A small locking piece swings out under a rail to stop a tool rack from being lifted. Origin: the turning axis at the lower end face of a plastic spindle, x along the piece, z up; sizes in mm.

- Spindle end: Ø11.4, with two dogs 3 x 3 (corners 0.5), 2.1 high, centred 4 out at ±60 degrees from x. A 4.2 screw with a Ø12 washer clamps the piece from below.
- Wall: inner face 13 from the axis, 1 thick, with a slot 30 long centred on the axis, from z 0.75 to z -3.25. The piece swings through it by 90 degrees, and lies wholly behind the wall when open.
- Rail: its edge is 15 from the axis, just above the piece; overlap it by at least 3 in the nominal position.
- Load: 150 N down, at worst on the tip; 1.2 Nm from the dogs.
- Damp, oily air. Yearly need: 2,000.

The slot limits the reach. A tip that sweeps a circle of 19 crosses the wall's inner face 13.9 to the side, inside the slot's 15; at 19.9 it would touch. So the reach is 19, which overlaps the rail by 4. The width of 20 lies 3 behind the wall when open, and the rounded nose enters the slot without catching.

Thickness follows from the pull. Screw hole and keyways leave about 9 of the width. With 150 N at the tip and no help from the clamp, that section sees about 280 MPa, so S355 at 2.5 thick holds. It also stands above the 2.1 dogs, so the washer clamps it firmly.

The keyways are 3.3 wide, 0.15 a side on the dogs. Lying at ±60 degrees, they let the piece fit one way only.

A flat outline suits laser cutting, with no die to pay for. Tumbling takes off the burr and zinc keeps rust away.

The part in build123d (millimetres):

```python
"""Tongue. Here z = 0 is its underside; the spindle's end face bears on its top, at z = TONGUE_T."""

from build123d import *

DOG_W = 3
DOG_CORNER = 0.5
DOG_PLAY = 0.3
DOG_R, DOG_ANGLE = 4, 60  # to each side of the tongue's nose, so that it fits one way only
SCREW_HOLE_D = 4.5
TONGUE_W, TONGUE_REACH, TONGUE_T = 20, 19, 2.5
KEYWAY_W, KEYWAY_REACH = DOG_W + DOG_PLAY, DOG_R + (DOG_W + DOG_PLAY) / 2

with BuildPart() as tongue:
    with BuildSketch():
        with Locations((TONGUE_REACH, 0)):
            SlotOverall(TONGUE_REACH + TONGUE_W / 2, TONGUE_W, align=(Align.MAX, Align.CENTER))
    extrude(amount=TONGUE_T)
    with BuildSketch():  # screw hole with a keyway for each dog
        Circle(SCREW_HOLE_D / 2)
        with PolarLocations(KEYWAY_REACH / 2, 2, -DOG_ANGLE, 2 * DOG_ANGLE, endpoint=True):
            RectangleRounded(KEYWAY_REACH, KEYWAY_W, DOG_CORNER)
    extrude(amount=TONGUE_T, mode=Mode.SUBTRACT)

result = tongue.part
```
